In the larger joint drives of a walking robot, a cable leaves a slowly turning steel tube through the fixed end cover. Something has to close the gap there and protect the cable.

Measured inward from the cover's outer face, on the drive's axis:
- the cover's end wall is 1.5 mm thick, with a 22 mm hole;
- the tube has a 15 mm bore, and carries a hub of 18.8 mm diameter that ends 2.4 mm in;
- a magnet ring of 34 mm diameter on that hub has its face 3.8 mm in, and must not be touched.

The tube turns with the joint, at up to about 110 rpm and never more than part of a turn, and its end needs steadying sideways. The cable is 6.5 mm thick and bends off sharply outside. Nothing may stand out beyond the cover. The part goes in from the cover's inside before assembly and must stay put. No lubrication. Quantity: 450 a year.

A steel hub rubs here without grease and a cable bends over the edge, so I choose acetal, turned from rod: it slides dry and is kind to the jacket.

The outer part, 22.08 mm in the 22 mm hole, is a press fit and ends flush with the cover. A flange of 34 mm diameter and 1.9 mm thickness bears on the wall's inside and sets the depth. It ends 0.4 mm short of the magnet ring.

Inside, a 19 mm counterbore overlaps the hub by 1 mm with 0.1 mm of clearance all round, enough to steady the tube. Its floor stays 0.3 mm off the hub's end. From there a lip of 15 mm bore, the same as the tube's, covers the steel edge, and a 1 mm chamfer opens it toward the outside where the cable bends away.

The model, in FreeCAD:

```python
"""Large tube bush. z = 0 is the back of the drive board, 8 mm in from the cover's outer face, and z points outward. It shuts the cover round the wire tube, steadies the hub on the tube's end, and leads the cable over its edge."""

import FreeCAD as App
import Part
from FreeCAD import Vector

tube, tube_bore, cover = 17, 15, 8
COVER_END = 1.5
BOARD_T, RING_T, RING_GAP = 1.6, 1.3, 1.3  # an encoder ring faces each side of the board, 0.4 over its own sensor
RING_HUB_WALL = 0.9
TUBE_PLAY, TUBE_BUSH_WALL, TUBE_BUSH_PRESS = 0.2, 2.5, 0.08


def turned(profile):
    """Revolves (diameter, z) points about z."""
    points = [Vector(d / 2, 0, z) for d, z in profile]
    face = Part.Face(Part.makePolygon(points + points[:1]))
    return face.revolve(Vector(0, 0, 0), Vector(0, 0, 1), 360)


TUBE_THREAD_L = RING_T + 1.4
TUBE_END = BOARD_T + RING_GAP + TUBE_THREAD_L  # from the board's back to the end of the wire tube

d = tube + 2 * TUBE_BUSH_WALL + TUBE_BUSH_PRESS
bore = tube + 2 * RING_HUB_WALL + TUBE_PLAY
low, lip, ceiling = TUBE_END - 1, TUBE_END + 0.3, cover - COVER_END
bush = turned([(bore + 0.6, low), (2 * tube, low), (2 * tube, ceiling), (d, ceiling), (d, cover - 0.3), (d - 0.6, cover),
               (tube_bore + 2, cover), (tube_bore, cover - 1), (tube_bore, lip), (bore, lip), (bore, low + 0.3)])

result = bush
Part.show(result)
```
